A drone's 10 litre spray tank, made of 3 mm HDPE, needs a threaded outlet at its lowest flat, round an 18 mm hole. A bought G3/4 cap (26.44 mm, 1.814 mm pitch) screws on and presses two flat gaskets of 18 mm bore, with the 23.5 mm flange of a suction strainer between them, against the outlet's mouth; the strainer's 16 mm mesh tube reaches back through it into the tank. It sees only the liquid's own head but all common crop chemicals, must never leak at the joint with the tank, and 2,500 are needed each year.

The joint with the tank decides the material. HDPE welds to HDPE, and a weld leaves no seal to age in crop chemicals, so the neck is moulded in the tank's own plastic and spin-welded on. A round flange of 32.4 mm, 2.5 mm thick, gives the weld its area outside the 18 mm hole.

The neck stands 16 mm high, with the G3/4 thread moulded in a split cavity, so nothing has to be unscrewed from the mould. The bore tapers with 1 degree of draft from 19 mm at the tank to about 18.4 mm at the mouth, which the 16 mm strainer passes freely. Under the thread's root at least 2.5 mm of wall remains.

The thread stops short of the mouth, which leaves a plain ring almost 3 mm wide for the first gasket to seal on.

CAD program (build123d, mm):

```python
"""Outlet neck."""

import math
from build123d import *

def tan(degrees):
    return math.tan(math.radians(degrees))


UP, DOWN = (Align.CENTER, Align.CENTER, Align.MIN), (Align.CENTER, Align.CENTER, Align.MAX)
DRAFT = 1
OUTLET_NECK = (26.44, 1.814, 18, 16, 1.16)
NECK_FLANGE_T = 2.5
THREAD_PLAY = 0.1


def post(d, height, draft=DRAFT, mode=Mode.ADD):
    """A drafted boss or cored hole that narrows away from its root; a negative height points down."""
    tip = d / 2 - abs(height) * tan(draft)
    return Cone(d / 2, tip, height, align=UP, mode=mode) if height > 0 else Cone(tip, d / 2, -height, align=DOWN, mode=mode)


def thread_turns(thread, pitch, hole, height, depth, ridge=False):
    """Single turns of a neck's groove, from its mouth down; with ridge, of the room that its thread needs in a cap."""
    root, flank, play = thread / 2 - depth, 0.45 * depth, THREAD_PLAY if ridge else 0
    narrow, wide = pitch / 4 - flank / 2 + play / 2, pitch / 4 + flank / 2 + play / 2
    floor, mouth = (thread / 2 + play, root) if ridge else (root, thread / 2 + 0.05)
    with BuildPart() as turn:
        with BuildSketch(Plane.XZ):
            Polygon((floor, -narrow), (mouth, -wide), (mouth, wide), (floor, narrow), align=None)
        sweep(path=Edge.make_helix(pitch, pitch, root), is_frenet=True)
    return [Pos(0, 0, height - (k + 0.1 + ridge / 2) * pitch) * turn.part for k in range(math.ceil(height / pitch) + 1)]


def neck(thread, pitch, hole, height, depth):
    """Its thread is moulded in a split cavity."""
    with BuildPart() as part:
        with Locations((0, 0, NECK_FLANGE_T + 2)):
            Cylinder(thread / 2, height - NECK_FLANGE_T - 3, align=UP)
        for turn in thread_turns(thread, pitch, hole, height, depth):
            add(turn, mode=Mode.SUBTRACT)
        Cylinder(thread / 2 - depth + 0.05, height, align=UP)
        post(thread + 6, NECK_FLANGE_T, 4)
        post(hole + 1, height, mode=Mode.SUBTRACT)
    return part.part


result = neck(*OUTLET_NECK)
```
